A parachute canister on top of an aircraft needs a lid that keeps rain out for months and then flies off at once. Heights count from the canister's rim.

- The canister is 92 mm outside, with a bore of 88.4 mm. A groove in the bore, about 0.75 mm deep, has its middle 4.65 mm below the rim.
- A sponge seal, 96 mm outside, surrounds the canister. It is squeezed as it should be when the lid bears on it level with the rim.
- The packed canopy stands 3.7 mm above the rim.
- Two 3 mm lines leave side by side over the rim, toward the nose. The lid must lift off them freely.
- The canopy pushes the lid off, driven by a spring of at least 79 N. The lid should let go below 40 N, yet stay on in a 20 m/s wind.
- It must also go back on by hand. 200 a year.

The lid must hold weakly but reliably, so it snaps in with four arms cut from its own skirt. Each is 16.5 mm long, 4 mm high and 2 mm thick, with a barb that reaches 0.6 mm past the bore.

Bending one by 0.6 mm takes 2.7 to 3.1 N in PA12. On 45° ramps with a friction of 0.3, four arms let go at 20 to 23 N, to be confirmed by test. The wind's pressure at 20 m/s, over the whole lid, gives under 2 N, but the squeezed sponge pushes too, so the test must also show that the lid stays on.

The top is 96 mm across and 6 mm high, and covers the seal. Its 1.8 mm wall leaves 0.5 mm above the canopy. The skirt is 88 mm across and enters by 6.5 mm.

A notch 6.6 mm wide passes both lines. It is open below, so the lid lifts straight off. It stands 3.2 mm above the rim, and the lines fill only 14 of its 21 mm²: the other 7 mm² would let rain in. So stiff silicone grease, which water doesn't wash out, packs this gap all round both lines, each time the lid goes on. Even if the grease held the notch's roof, 40 mm², with the air's full pressure of 0.1 N/mm², it would add only 4 N, and the lid would still let go at 27 N. The lid must be tested with the grease in place. Sintering forms the slits and barbs without slides.

CAD program (build123d, mm):

```python
"""Chute lid."""

import math
from collections import namedtuple
from itertools import pairwise
from build123d import *

Snap = namedtuple("Snap", "bore thick top high long barb")  # a spigot slit into four arms, whose barbs reach so far past the bore
SNAP_ROOT, SNAP_SLIT, SNAP_PLAY, BARB_W = 10, 0.8, 0.2, 4
WALL = 1.8
CAN_D = 92
LID_D = 96
LID_H = 6
LID_SNAP = Snap(CAN_D - 2 * WALL, 2, -2.5, 4, 16.5, 0.6)  # lets go at about 23 N
RISER_D = 3
CUT = Mode.SUBTRACT


def block(xs, ys, zs, r=0, mode=Mode.ADD, draft=0):
    """A block between limits, with upright corners of radius r; one number stands for plus and minus. Draft narrows it toward the second height."""
    xs, ys, zs = (v if isinstance(v, tuple) else (-v, v) for v in (xs, ys, zs))
    with BuildSketch(Plane((sum(xs) / 2, sum(ys) / 2, zs[0]), (1, 0, 0), (0, 0, zs[1] - zs[0]))) as plan:
        Rectangle(abs(xs[1] - xs[0]), abs(ys[1] - ys[0]))
        if r:
            fillet(plan.vertices(), r)
    extrude(plan.sketch, abs(zs[1] - zs[0]), taper=draft, mode=mode)


def outline(points, plane=Plane.XY, r=0):
    """A closed sketch through corners of radius r."""
    area = sum(a[0] * b[1] - a[1] * b[0] for a, b in pairwise([*points, points[0]]))
    with BuildSketch(plane) as shape:
        Polygon(*(points if area > 0 else points[::-1]), align=None)
        if r:
            fillet(shape.vertices(), r)
    return shape.sketch


def turned(profile, mode=Mode.ADD):
    """A closed profile of (diameter, z), revolved about Z."""
    revolve(outline([(d / 2, z) for d, z in profile], Plane.XZ), Axis.Z, mode=mode)


def sector(profile, start, span):
    """A closed profile of (radius, z), revolved about Z from the angle start."""
    return Solid.revolve(outline(profile, Plane.XZ).face(), span, Axis.Z).rotate(Axis.Z, start)


def barb_profile(snap, spare=0.0):
    """Both ramps stand at 45 degrees; spare deepens it along the upper one."""
    r, z, out, back = snap.bore / 2, snap.top - snap.high / 2 + snap.barb + 0.2, snap.barb + spare, SNAP_PLAY + 0.1
    return [(r - back, z + back), (r + out, z - out), (r + out, z - out - 0.4), (r - back, z - 2 * out - 0.4 - back)]


def snap_arms(snap):
    r, low, turn = snap.bore / 2, snap.top - snap.high, math.degrees(2 / snap.bore)
    inside, tip = r - snap.thick - 1, SNAP_ROOT + snap.long * turn
    over, end = ([(inside, z), (r, z), (r, snap.top + SNAP_SLIT), (inside, snap.top + SNAP_SLIT)] for z in (snap.top, low))
    slits = [sector(over, SNAP_ROOT, snap.long * turn), sector(end, tip, 3 * SNAP_SLIT * turn)]
    barb = sector(barb_profile(snap), tip - BARB_W * turn, BARB_W * turn)
    with PolarLocations(0, 4):
        add(slits, mode=CUT)
        add(barb)


CAN_BORE = LID_SNAP.bore

d, end = CAN_BORE - 2 * SNAP_PLAY, LID_SNAP.top - LID_SNAP.high
inside = d - 2 * LID_SNAP.thick
with BuildPart() as lid:
    turned([(0, LID_H), (LID_D, LID_H), (LID_D, 0), (d, 0), (d, end + 0.5), (d - 1, end), (inside, end), (inside, LID_H - WALL), (0, LID_H - WALL)])
    fillet(lid.edges().filter_by(GeomType.CIRCLE).sort_by(Axis.Z)[-1], 4)
    snap_arms(LID_SNAP)
    block((0, LID_D), RISER_D + 0.3, (end, RISER_D + 0.2), mode=CUT)  # open below, so that the lid lifts off the riser; silicone grease packs the gap

result = lid.part
```
